We need 200,000 blades a year for the lower of two stacked rotors on a spraying drone.

Datum: the blade's post, with x toward the tip and z up. The rotor's axis is at x −40.

- The rotor turns counterclockwise seen from above, at up to 2,250 rpm, and sweeps a circle of 1,372 mm.
- Two blades share 220 N of lift.
- It works in the wash of an equal rotor 258 mm above, whose pitch is 330 mm.
- The post is 14 mm across. Washers of 32 mm leave a 14 mm gap for the root.
- The rotor's hub, 44 mm across on the rotor's axis, stands level with the root.
- The blade must swing at least 100° either way on its post for storage.
- It must stay free of flutter, outdoors and damp.
- Cost matters more than the last gram, because blades are replaced often.

At this volume and price the blade is moulded whole, in PA6-CF30, a nylon with 30% carbon fibre. It works in air already moving down, so I give it more pitch than the rotor above: 381 mm. The chord peaks at 100 mm about a third of the way out and falls to 45 mm at the tip.

The blade weighs about 0.22 kg with its centre 0.33 m from the rotor's axis, so it pulls 4.0 kN. Beside the post about 210 mm² carries that, at 19 MPa. The round eye is 34 mm across and 14 mm thick. Its slots run along the pull, which thins the walls for moulding without cutting the ribs.

Against flutter the section has a thick nose and a 1 mm tail, which keeps the mass forward, and it stays about 5.7 mm thick over most of its length. In PA6-GF30 that would still not be enough: I estimate flutter near 2,150 rpm in damp nylon, 100 short of 2,250. So no blade may fly in PA6-GF30. For the stiffer, carbon-filled PA6 I estimate flutter near 2,600 rpm, 350 above the rotor's top speed. It costs more per kilogram, and here that is worth paying.

The part in CadQuery (millimetres):

```python
"""Lower blade ccw, in PA6-CF30: glass-filled nylon would flutter below full speed."""

from math import pi, radians, tan
import cadquery as cq

BOTH = (1, -1)
ROTOR_D = 1372
BLADE_PIVOT = 40
POST_D = 14
BLADE_ROOT_T = 14
BLADE_ROOT_D = 34
PITCH = {"upper": 13 * 25.4, "lower": 15 * 25.4}
BLADE_ROWS = [(72, 16, 16, 11), (95, 18, 20, 8.2), (120, 23, 29, 6.2), (150, 30, 44, 6), (185, 36, 57, 5.9), (220, 38, 62, 5.8), (250, 38, 62, 5.8),
              (290, 37, 61, 5.7), (350, 35, 57, 5.7), (430, 31, 52, 5.7), (510, 27, 46, 5.7), (580, 23, 41, 5.7), (640, 18, 37, 5.6), (ROTOR_D / 2, 11, 34, 5)]
BLADE_SECTION = [(0, 0), (0.04, 0.7), (0.12, 0.98), (0.25, 1), (0.38, 0.92), (0.52, 0.36), (0.72, 0.02), (1, 0)]


def pad(x0, x1, y, width, left, right, z0, z1, draft):
    """A rectangle with rounded left and right corners, drawn from z0 to z1; it has its size at z0 and narrows by the draft."""
    sketches = []
    for z, inset in ((z0, 0), (z1, abs(z1 - z0) * tan(radians(draft)))):
        sketch = (
            cq.Sketch()
            .rect(x1 - x0 - 2 * inset, width - 2 * inset)
            .vertices("<X").fillet(left - inset).reset()
            .vertices(">X").fillet(right - inset).reset()
        )
        sketches.append(sketch.moved(cq.Location(((x0 + x1) / 2, y, z))))
    return cq.Workplane("XY").placeSketch(*sketches).loft(ruled=True)


def spun(profile):
    """A profile of (radius, z) revolved about the Z axis."""
    return cq.Workplane("XZ").polyline(profile).close().revolve(360, (0, 0, 0), (0, 1, 0))


def blade_stations(level, hand):
    """For each row: x, and the points (y, middle, half thickness) from the leading to the trailing edge."""
    stations = []
    for radius, ahead, behind, thick in BLADE_ROWS:
        blend = min((radius - BLADE_ROWS[0][0]) / 130, 1)
        slope, points = blend ** 1.5 * PITCH[level] / (2 * pi * radius), []
        for f, full in BLADE_SECTION:
            y, land = ahead - f * (ahead + behind), 0.5 + 3 * (1 - blend) ** 3
            points.append((hand * y, y * slope + blend * 0.14 * (ahead + behind) * f * (1 - f), land + (thick / 2 - land) * full))
        stations.append((radius - BLADE_PIVOT, points))
    return stations


level = "lower"
hand = 1

sections, r = [], BLADE_ROOT_D / 2
for x, points in blade_stations(level, hand):
    top, under = ([cq.Vector(x, y, z + i * half) for y, z, half in points] for i in BOTH)
    steps = [abs(p[0] - points[0][0]) / abs(points[-1][0] - points[0][0]) for p in points]
    sections.append(cq.Wire.assembleEdges([
        cq.Edge.makeSpline(top, parameters=steps),
        cq.Edge.makeLine(top[-1], under[-1]),
        cq.Edge.makeSpline(under, parameters=steps),
        cq.Edge.makeLine(under[0], top[0]),
    ]))

wing = cq.Workplane(obj=cq.Solid.makeLoft(sections))
for i in BOTH:
    wing = wing.union(pad(-r, 34, 0, 2 * r, r - 1, 1, 0, i * BLADE_ROOT_T / 2, 1))

# Narrow slots along the load core the root from both sides, and the shank underneath
for i in BOTH:
    for y, start in ((3.8, 8.5), (11.2, 1.5)):
        for j in BOTH:
            wing = wing.cut(pad(start, 31.5, j * y, 2.6, 0.8, 0.8, i * 8, i * 0.9, 1.5))
    # The groove rounds only the back of the eye, so that the ribs run unbroken from the eye into the blade
    back = cq.Workplane("XY").box(r, 2 * r, 2 * r).translate((3 - r / 2, 0, 0))
    wing = wing.cut(spun([(10.8, i * 8), (11, i * 1.5), (12.8, i * 1.5), (13, i * 8)]).intersect(back))
    bore = (POST_D + 0.2) / 2
    wing = wing.cut(spun([(0, 0), (bore, 0), (bore + 8 * tan(radians(0.6)), i * 8), (0, i * 8)]))
for y, length, fan in ((12, 62, 5), (6, 62, 4), (0, 50, 3.5), (-6, 34, 2.5), (-11.5, 18, 0)):
    place = (
        cq.Location((33.3, hand * y, 1.3 - abs(y - 6) / 9))
        * cq.Location((0, 0, 0), (0, 0, 1), hand * fan)
        * cq.Location((0, 0, 0), (0, 1, 0), 1.8 - y / 10)
    )
    slot = pad(0, length, 0, 1.6, 0.7, 0.7, 0, -12, -4)
    wing = wing.cut(cq.Workplane(obj=slot.val().moved(place)))

result = wing
```
